- A 1/4-20 steel bolt stands 11.1 mm proud of a nut, upright, at each corner of a small robot's top deck. Hands and thin leads pass close by.
- Job: cover the bare thread and its end.
- Datum: top face of the nut, on the bolt's axis. The nut is 11.1 mm across flats.
- Beside one bolt, the side of a battery holder stands 7.5 mm from the axis.
- It must go on and come off by hand, and carries no load beyond that.
- Indoors, dry.
- Four a year.

The cap only has to cover a thread, so it grips that same thread. Acetal turns and taps cleanly and is kind to leads that rub on it. Four pieces are quickly turned from rod.

The outside is 9 mm, narrower than the nut it stands on and 3 mm clear of the battery holder. That leaves a 1.3 mm wall outside the thread.

The thread is 13 mm deep for 11.1 mm of bolt, so the cap seats on the nut before the bolt reaches the thread's end. The 5.1 mm tapping hole goes on to 15 mm to give the tap its lead.

The top is a cone sloping 25°, with its shoulder rounded by 3 mm so that it doesn't catch a hand. At 17 mm overall height, about 1.1 mm is left above the drill's point and 0.7 mm at the drill's corner.

The model, in CadQuery:

```python
"""Bolt cap."""

from math import radians, tan
import cadquery as cq

bolt_d = 6.35
cap_d, cap_h, cap_slope, cap_round = 9, 17, 25, 3
cap_drill, cap_drill_point, cap_drill_depth, cap_tap_depth = 5.1, 140, 15, 13.05  # 1/4-20 UNC


def turned(points):
    """A turned piece from its (r, z) outline."""
    return cq.Workplane("XZ").polyline(points).close().revolve(360, (0, 0, 0), (0, 1, 0))


def drilled(d, depth, point_angle):
    """A blind hole up from z = 0 that ends in the drill's point."""
    return turned([(0, 0), (d / 2, 0), (d / 2, depth), (0, depth + d / 2 / tan(radians(point_angle / 2)))])


cap_shoulder = cap_h - cap_d / 2 * tan(radians(cap_slope))

cap = (
    turned([(0, 0), (cap_d / 2, 0), (cap_d / 2, cap_shoulder), (0, cap_h)])
    .edges("%CIRCLE").edges(">Z").fillet(cap_round)
    .cut(drilled(cap_drill, cap_drill_depth, cap_drill_point))
    .cut(cq.Workplane("XY").circle(bolt_d / 2).extrude(cap_tap_depth))
)

result = cap
```
